A child opens and closes the circuit of a 3 V toy with this lever, which carries 0.25 A and takes 10 N from a finger in its plane of movement. Measured from its pivot, a 4 mm rivet shoulder, it lies flat on a wall under a disc spring of 8 mm diameter pressing with 38 N; when shut it rests edge-on on a stop 8.6 to 12.6 mm out, and a spring contact 17.6 to 20.6 mm out laps 1 mm over that same edge, 3.2 mm from the lever's centre line, and then flares away at 45 degrees. The finger end must stand clear of the compartment's side, 24.3 mm across from the pivot, with the lever shut at 22 degrees; the yearly need is 100,000.

The lever is a flat strip with a hole, so it is stamped, from 0.6 mm steel, and nickel plated to keep its contact faces clean. The press leaves the edges square, with a burr along them, just where the child's finger pushes. The stamped levers are therefore tumbled before plating, until no burr is left and the edges are rounded by about 0.1 mm.

It is 6.4 mm wide, as the spring contact asks, and its round tip is centred 26.5 mm out. Shut, the tip reaches 3.5 mm past the compartment's side. The heel is 9 mm across, so the disc spring's rim lies wholly on it. The 4.15 mm hole turns freely on the shoulder.

A pressed rib, 3.2 mm wide and 0.7 mm high, stiffens the strip. It starts 5 mm out, clear of the disc spring, and leaves 1.5 mm flat inside each rounded edge for the contact. Pressing it stretches the steel across the rib by about 16%, which DC01 takes and a spring steel would not.

In its plane, 10 N gives 159 N mm at the middle of the stop on 4.1 mm³, or 39 MPa. A push square to its face bends it at about 5 N.

The model, in CadQuery:

```python
"""Blade."""

import cadquery as cq

SHOULDER_HOLE = 4.15
BLADE_L, BLADE_W, BLADE_T = 26.5, 6.4, 0.6  # length from the pivot to the middle of the tip
HEEL_D, HEEL_R = 9, 2  # it carries the rim of the disc spring
RIB_FROM, RIB_TO, RIB_W, RIB_H, RIB_R = 5, 23.5, 3.2, 0.7, 0.6
EDGE_R = 0.1  # tumbled before plating, until no burr is left for the finger

rib = (
    cq.Workplane("XY")
    .center((RIB_FROM + RIB_TO) / 2, 0)
    .slot2D(RIB_TO - RIB_FROM, RIB_W)
    .extrude(RIB_H, taper=45)
    .faces(">Z")
    .edges()
    .fillet(RIB_R)
)

heel = cq.Workplane("XY").circle(HEEL_D / 2).extrude(BLADE_T)
blade = (
    cq.Workplane("XY")
    .center(BLADE_L / 2, 0)
    .slot2D(BLADE_L + BLADE_W, BLADE_W)
    .extrude(BLADE_T)
    .union(heel)
)
blade = blade.edges("|Z").edges("<X").fillet(HEEL_R)
blade = blade.cut(cq.Workplane("XY").circle(SHOULDER_HOLE / 2).extrude(BLADE_T))
blade = blade.faces("<Z or >Z").edges().fillet(EDGE_R)
blade = blade.union(rib.translate((0, 0, BLADE_T))).cut(rib)

result = blade
```
